- Sits on a robot's 25 mm tool shaft as its last upward stop: if the lift's own buffers fail, or the shaft is loose during service, it must meet the spline nut above and not let the shaft through.
- Measured up from the shaft's tip: grippers need the lowest 35 mm, and a flat that sets their angle ends at 41 mm; the shaft's spline grooves begin at 59 mm; with the lift's buffers fully squeezed the nut comes down to 58 mm.
- Push to hold: the lift drive's peak of 540 N, at creep speed.
- It must also show the shaft's angle against a 1 mm mark on the housing above.
- Removable without pulling the shaft, never marking its ground surface. Bare hands, dry hall.
- 200 a year.

A set screw would mark the shaft, so the collar clamps: one 2 mm slit, closed by an M5 screw across it. I turn it from 303 stainless, which needs no coating where hands and grippers rub.

It is 15 mm high. Set 42 mm above the tip it ends at 57, so it clears the gripper and stays 1 mm short of the nut even with the buffers fully squeezed.

The 55 mm outside leaves room for the screw 20 mm from the axis, with its head sunk below the rim and about 5 mm of metal between screw and bore. The screw has 12 mm of thread beyond the slit.

Pulled to about 4 kN, it presses both halves on the shaft; with a friction of 0.12 that holds 2 · 0.12 · 4 = 0.96 kN against 540 N, to be tested. The slit doubles as the angle mark.

CAD program (CadQuery, mm):

```python
"""Stop collar. z = 0 is its lower face, 42 mm above the shaft's tip, and z points up."""

import cadquery as cq

CLEAR = {3: 3.4, 4: 4.5, 5: 5.5, 6: 6.6, 8: 9, 10: 11}  # ISO 273 medium
COUNTERBORE = {4: 8, 5: 9.5, 6: 11, 8: 14, 10: 17}
QUILL_D = 25
COLLAR_D = 55
COLLAR_H = 15
COLLAR_SLIT = 2
COLLAR_SCREW_X = 20
COLLAR_SEAT = 7

screw = [(COLLAR_SCREW_X, COLLAR_H / 2)]

part = (
    cq.Workplane("XY")
    .circle(COLLAR_D / 2)
    .circle(QUILL_D / 2)
    .extrude(COLLAR_H)
    .faces("|Z")
    .edges()
    .chamfer(0.8)
)
part = part.cut(
    cq.Workplane("XY").box(COLLAR_D, COLLAR_SLIT, COLLAR_H, centered=(False, True, False))
)
part = (
    part.copyWorkplane(cq.Workplane("XZ", origin=(0, -COLLAR_D / 2, 0)))
    .pushPoints(screw)
    .cboreHole(CLEAR[5], COUNTERBORE[5], COLLAR_D / 2 - COLLAR_SEAT, depth=COLLAR_D / 2)
)
part = (
    part.copyWorkplane(cq.Workplane("XZ"))
    .pushPoints(screw)
    .hole(5, depth=COLLAR_D / 2)
)

result = part
```
